To open a car door, a robot lowers this pin into a slot in the door's top edge, 35 mm wide and open upward, and pushes sideways with up to 150 N. The pin hangs from the flat underside of a 46 mm square aluminium head with an M16 thread, 24 mm deep. A sensor beside it begins 17 mm from the pin's axis and hangs 18 mm below the head. The pin must go 50 mm into the slot while the sensor stays 30 mm above the door. It touches wet paint and solvent, must not scratch the slot's edges, and is changed with a spanner. The robots use 200 a year.

Adding up the sensor's 18 mm, 30 mm of air and 50 mm of slot gives 98 mm, so I make the pin 108 mm long. At 24 mm across it leaves 11 mm of play in the slot. A 7 mm radius on the nose finds the slot and doesn't scratch its edges.

304 stainless steel can stay bare in solvent, and the whole pin turns from one bar. The top flares to a 30 mm collar that bears on the head, still 2 mm clear of the sensor. Above it an M16 stud has 21 mm of length, with a 13 mm relief so that the collar seats fully. The relief is the weakest place: 150 N at the tip bends it with 78 MPa at most, even without help from the collar.

Two flats, 22 mm across, begin 24 mm down. A spanner reaches them below the sensor.

CAD program (CadQuery, mm):

```python
"""Door pin."""

import cadquery as cq

BOTH = (1, -1)
LEAD_IN = 0.5
PIN_D, PIN_L, PIN_NOSE, PIN_COLLAR = 24, 108, 7, (30, 8)
PIN_STUD, PIN_THREAD, PIN_FLATS = 16, 21, (22, 24, 14)  # spanner flats: across, from the shoulder, wide
PIN_RELIEF, PIN_CHAMFER = (13, 4.15), 1.4  # the undercut of the M16 thread

(neck, width), (across, start, wide) = PIN_RELIEF, PIN_FLATS

pin = (
    cq.Workplane("XZ")
    .polyline([
        (0, -PIN_L),
        (PIN_D / 2, -PIN_L),
        (PIN_D / 2, -PIN_COLLAR[1]),
        (PIN_COLLAR[0] / 2, -PIN_COLLAR[1] / 2),
        (PIN_COLLAR[0] / 2, -LEAD_IN),
        (PIN_COLLAR[0] / 2 - LEAD_IN, 0),
        (neck / 2, 0),
        (neck / 2, width),
        (PIN_STUD / 2, width),
        (PIN_STUD / 2, PIN_THREAD - PIN_CHAMFER),
        (PIN_STUD / 2 - PIN_CHAMFER, PIN_THREAD),
        (0, PIN_THREAD),
    ])
    .close()
    .revolve(360, (0, 0, 0), (0, 1, 0))
    .faces("<Z")
    .edges()
    .fillet(PIN_NOSE)
)

flats = (
    cq.Workplane("XY", origin=(0, 0, -start - wide))
    .pushPoints([(0, s * (PIN_D + across / 2) / 2) for s in BOTH])
    .rect(2 * PIN_D, PIN_D - across / 2)
    .extrude(wide)
)

result = pin.cut(flats)
```
